The underside of a pool robot opens to empty its filter bag. This lid carries the bag and lets the dirty water in.
- It seats at z = 29 in a frame recess 219.5 × 335.5 mm. The floor is at z = −11.
- The bag's mouth has an elastic band, 10 × 3 mm, under 0.5 mm of cloth. A frame collar, 212.6 × 288.6 mm inside with square corners, surrounds it from z = 34.5 to 47.5 and must seal on it.
- Two wire hoops of 4 mm hold the bag up, with feet at (±83.8, ±132).
- Two rubber flaps, 41.5 × 177 mm, shut the inlets at z = 33. Each has three 6 mm holes, 70 mm apart.
- Turning latches with 8.3 mm bores sit at (0, ±149) and engage the frame from z = 21.9.
- Flow 18 m³/h. Lifted full, the robot puts 180 N of water on the lid.
- Shaded, in chlorinated water; 8,000 a year.

Sealing the bag comes first, since any gap sends dirt past it. A rim on the lid has a groove 1.5 mm deep for the elastic band, and leaves band and cloth 0.7 mm too little room inside the collar. Closing the lid therefore squeezes the band along all four sides. The corners need more: a square collar round the square groove leaves 4.0 mm on the diagonal for 3.5 mm of band and cloth, a gap of about 0.5 mm that lets dirt past. The frame's designer is therefore asked to give the collar's four inner corners a radius of 2.8 mm, over its full height. Centred on the groove's corners, it keeps the room at 2.8 mm and the squeeze at 0.7 mm all the way round. The lid suits it with its groove left square: the corners of the groove's lips clear the radius by 0.7 mm, enough for the cloth.

Two inlets, about 24 × 170 mm, stand at x = ±72. Nozzles carry them down to z = 5, 16 mm above the floor, for strong suction with room for leaves. The hoops' feet wedge in sockets that taper from about 4.2 to 3.9 mm, so they need no fasteners.

The plate is 2.5 mm thick, with three long ribs against the weight of water. Each latch takes 90 N, and a cross rib behind it spreads that along the edge. Small pegs stop the latches' turn. In the shade ABS is enough, and it costs less than a weatherproof grade. Moulding makes all this in one piece, with four slides for the groove.

The model, in FreeCAD:

```python
"""Bottom lid."""

import math
import FreeCAD as App
import Part
from FreeCAD import Vector

WALL = 2.5
DRAFT = 0.6  # ribs, bores and deep cores
SHORT_SCREW = (3.5, 9.5, 6.6, 2.9, 2.8, 3.9)
SMALL_SCREW = (2.9, 9.5, 5.5, 2.4, 2.3, 3.2)
PILOT = 4
WAVE_WASHER = (8.4, 14, 0.8)
THICK = 2  # place of the thickness in the washer's row
CAP_Y = 170
LOW_POSTS = [(s * 98, 46.2) for s in (-1, 1)]
TONGUE_T = 2.6
FRAME_X = 109.5
FRAME_Y = CAP_Y - WALL
LID_SEAT = 29
COLLAR_X = 106.3
COLLAR_Y = 144.3
COLLAR_TOP = LOW_POSTS[0][1] + TONGUE_T / 2
LID_X, LID_Y, LID_UNDER = FRAME_X - 0.3, FRAME_Y - 0.8, LID_SEAT - WALL
BAND_W, BAND_T, BAND_SQUEEZE, HEM_LIP = 10, 3, 0.7, 1.5  # the frame's collar squeezes the bag's hem into a groove of the lid
HEM_FOOT, HEM_TOP = 34, COLLAR_TOP
LIP_FOOT = HEM_FOOT + BAND_W + 0.3
INLET_X, INLET_Y, INLET_W, INLET_L, NOZZLE_FOOT, FLAP_Z, FLAP_T = 72, 35, 24, 170, 5, 33, 1.5
FLAP_SCREWS = [(-19.5, k * 70) for k in (-1, 0, 1)]
FLAP_SHOULDER_D, FLAP_SHOULDER = 5.8, FLAP_Z + 0.8 * FLAP_T  # the washers bear here, and squeeze the flap by a fifth
LATCH_Y = 149
LATCH_T = 3.8
LATCH_PIN = 8
LATCH_TOP = LID_UNDER - WAVE_WASHER[THICK]
LATCH_FOOT = LATCH_TOP - LATCH_T
HOOP_D = 4
HOOP_Y = 132
BAG_T = 0.5
LOBE_R = 14
PLEATS = 2
PLEAT_R = 0.75
BAG_X, BAG_Y, PLEAT_PITCH = COLLAR_X - BAG_T, COLLAR_Y - BAG_T, 4 * PLEAT_R + 2 * BAG_T
LOBE_X = BAG_X - PLEATS * PLEAT_PITCH - LOBE_R


def slope(height, draft=DRAFT):
    return abs(height) * math.tan(math.radians(draft))


def oblong(z, inset, half_x, half_y, radius=0):
    """The wire around an oblong at height z, moved inward by inset."""
    x, y = half_x - inset, half_y - inset
    if not radius:
        return Part.makePolygon([Vector(a * x, b * y, z) for a, b in ((1, -1), (1, 1), (-1, 1), (-1, -1), (1, -1))])
    r = radius - inset
    arcs = [
        Part.makeCircle(r, Vector(a * (x - r), b * (y - r), z), Vector(0, 0, 1), start, start + 90)
        for a, b, start in ((1, 1, 0), (-1, 1, 90), (-1, -1, 180), (1, -1, 270))
    ]
    edges = []
    for arc, following in zip(arcs, arcs[1:] + arcs[:1]):
        edges += [arc, Part.makeLine(arc.Vertexes[-1].Point, following.Vertexes[0].Point)]
    return Part.Wire(edges)


def tiers(size, levels):
    """A solid through one outline at several (height, inset)."""
    return Part.makeLoft([oblong(z, inset, *size) for z, inset in levels], True, True)


def prism(size, z0, z1, inset=0, draft=DRAFT):
    """An extrusion from z0 to z1 that narrows by the draft as it goes."""
    if not draft:
        return Part.Face(oblong(z0, inset, *size)).extrude(Vector(0, 0, z1 - z0))
    return tiers(size, [(z0, inset), (z1, inset + slope(z1 - z0, draft))])


def posts(spots, d, z0, z1, draft=DRAFT):
    """Round bosses or holes, d across at z0, that narrow by the draft toward z1."""
    height, along = abs(z1 - z0), Vector(0, 0, math.copysign(1, z1 - z0))
    if not draft:
        return [Part.makeCylinder(d / 2, height, Vector(x, y, z0), along) for x, y in spots]
    return [Part.makeCone(d / 2, d / 2 - slope(height, draft), height, Vector(x, y, z0), along) for x, y in spots]


def placed(shapes, place):
    return [shape.transformed(place.toMatrix()) for shape in shapes]


CENTRE = [(0, 0)]
HALF_TURN = App.Rotation(Vector(0, 0, 1), 180)
INLETS = [App.Placement(Vector(INLET_X, -INLET_Y, 0), App.Rotation()), App.Placement(Vector(-INLET_X, INLET_Y, 0), HALF_TURN)]
LATCHES = [App.Placement(Vector(0, LATCH_Y, 0), App.Rotation()), App.Placement(Vector(0, -LATCH_Y, 0), HALF_TURN)]
HOOP_FEET = [(a * LOBE_X, b * HOOP_Y) for a in (-1, 1) for b in (-1, 1)]
HEM = (BAG_X, BAG_Y)
MOUTH = (INLET_W / 2, INLET_L / 2, 3)
LATCH_PEGS = [(-7.05, 11), (11, -7.05)]

floor, land, inside = BAND_T - BAND_SQUEEZE, BAND_T - BAND_SQUEEZE - HEM_LIP, BAND_T + 1.3
rim = tiers(HEM, [(LID_SEAT, land - 0.06), (HEM_FOOT, land)])
rim = rim.multiFuse([
    prism(HEM, HEM_FOOT, LIP_FOOT, floor, 0),
    tiers(HEM, [(LIP_FOOT, land), (LIP_FOOT + 1, land + 0.02), (HEM_TOP, floor)]),
])
rim = rim.cut(prism(HEM, LID_SEAT, HEM_TOP, inside, -DRAFT))

plate = prism((LID_X, LID_Y, 4.5), LID_UNDER, LID_SEAT, draft=0)
solids = [rim]
solids += [prism((0.8, BAG_Y - 3), LID_SEAT, LID_SEAT + 6).translated(Vector(x, 0, 0)) for x in (-40, 0, 40)]
solids += [prism((70, 0.9), LID_SEAT, HEM_FOOT - 0.5).translated(Vector(0, s * (LID_Y - 4.5), 0)) for s in (-1, 1)]  # spread the latches' force
solids += posts(HOOP_FEET, 10, LID_SEAT, HEM_TOP)
holes = posts(HOOP_FEET, HOOP_D - 0.09, LID_SEAT, HEM_TOP, -0.5) + posts(HOOP_FEET, HOOP_D + 1.4, HEM_TOP, HEM_TOP - 0.7, 45)  # tapered, to wedge the hoops' legs
for place in INLETS:
    solids += placed([prism(MOUTH, LID_SEAT, FLAP_Z, -2.3), prism(MOUTH, LID_UNDER, NOZZLE_FOOT, -2.4)], place)
    solids += placed(posts(FLAP_SCREWS, 8, LID_SEAT, FLAP_Z), place)
    solids += placed(posts(FLAP_SCREWS, FLAP_SHOULDER_D, FLAP_Z, FLAP_SHOULDER), place)
    solids += placed(posts(FLAP_SCREWS, 6.6, LID_UNDER, FLAP_Z - 11), place)
    holes += placed(posts(FLAP_SCREWS, SMALL_SCREW[PILOT], FLAP_SHOULDER, FLAP_Z - 9), place)
    holes += placed([prism(MOUTH, NOZZLE_FOOT, FLAP_Z, -0.2)], place)
for place in LATCHES:
    solids += placed(posts(CENTRE, LATCH_PIN, LID_SEAT, HEM_FOOT - 0.5), place)
    solids += placed(posts(CENTRE, LATCH_PIN, LID_UNDER, LATCH_FOOT), place)
    solids += placed(posts(LATCH_PEGS, 4, LID_UNDER, LATCH_TOP - 2.2, 0), place)
    holes += placed(posts(CENTRE, SHORT_SCREW[PILOT], LATCH_FOOT, LID_SEAT + 2.5), place)

result = plate.multiFuse(solids).cut(holes).removeSplitter()
Part.show(result)
```
